A UAV measures its airspeed, 10 to 25 m/s, from the pressure at a forward-facing opening. This part is that opening and leads the pressure back into a holder on the fuselage's side.

- The holder ends in a flat front face 8.5 mm across, with a socket 5.3 mm in diameter and 10.5 deep. A 3 mm air passage continues from the socket's floor on the same axis.
- The opening must stand at least 30 mm ahead of that face, on the axis, and face straight ahead.
- The joint must be airtight; the pressure is at most 0.4 kPa.
- It sits in rain and dust, and gets knocked in grass and in the car.
- 600 are needed a year.

The pressure is tiny, so handling decides the material. I turn the tube from 6061 aluminium, which does not rust and survives knocks that would snap a thin plastic tube.

A 5 mm shank, 10 long, is glued into the socket, and the step to the 7 mm stem stops on the holder's face. The stem widens to a 10 mm head, which then tapers to the opening 38 mm ahead of the face.

One small drill through all 48 mm would wander. I drill 2 mm from the tip, 20 deep, and 3 mm from the shank, 30 deep. Each hole is ten diameters long, and they overlap by 2 mm. The shank keeps a 1 mm wall. Shank, stem and rear bore come first from the bar; the head is finished with the part held in a collet.

CAD program (build123d, mm):

```python
"""Pitot tube."""

import math
from build123d import *

PITOT_TUBE_D, PITOT_HEAD_D, PITOT_OUT, PITOT_IN, PITOT_SHANK_D = 7, 10, 38, 10, 5
DRILL_POINT = 118


def drilled(d, at, way, depth):
    """A drilled hole with its point."""
    point = d / 2 / math.tan(math.radians(DRILL_POINT / 2))
    half = Face(Wire.make_polygon([(0, 0, 0), (d / 2, 0, 0), (d / 2, 0, depth), (0, 0, depth + point)]))
    return Plane(at, z_dir=way) * Solid.revolve(half, 360, Axis.Z)


def turned(profile):
    """A round piece from its half outline (radius, z)."""
    with BuildPart() as p:
        with BuildSketch(Plane.XZ):
            Polygon(*profile, align=None)
        revolve(axis=Axis.Z)
    return p.part


PITOT_PROFILE = [(PITOT_SHANK_D / 2 - 0.3, -PITOT_IN), (PITOT_SHANK_D / 2, 0.3 - PITOT_IN), (PITOT_SHANK_D / 2, 0), (PITOT_TUBE_D / 2, 0), (PITOT_TUBE_D / 2, PITOT_OUT - 18),
                 (PITOT_HEAD_D / 2, PITOT_OUT - 8), (PITOT_HEAD_D / 2, PITOT_OUT - 5), (1.8, PITOT_OUT)]
PITOT_BORES = (2, 20), (3, 30)  # from the tip and from the shank: diameter, depth

(tip, tip_depth), (back, back_depth) = PITOT_BORES
with BuildPart() as p:
    add(turned([(0, -PITOT_IN), *PITOT_PROFILE, (0, PITOT_OUT)]))
    add([drilled(tip, (0, 0, PITOT_OUT), (0, 0, -1), tip_depth), drilled(back, (0, 0, -PITOT_IN), (0, 0, 1), back_depth)], mode=Mode.SUBTRACT)

result = p.part
```
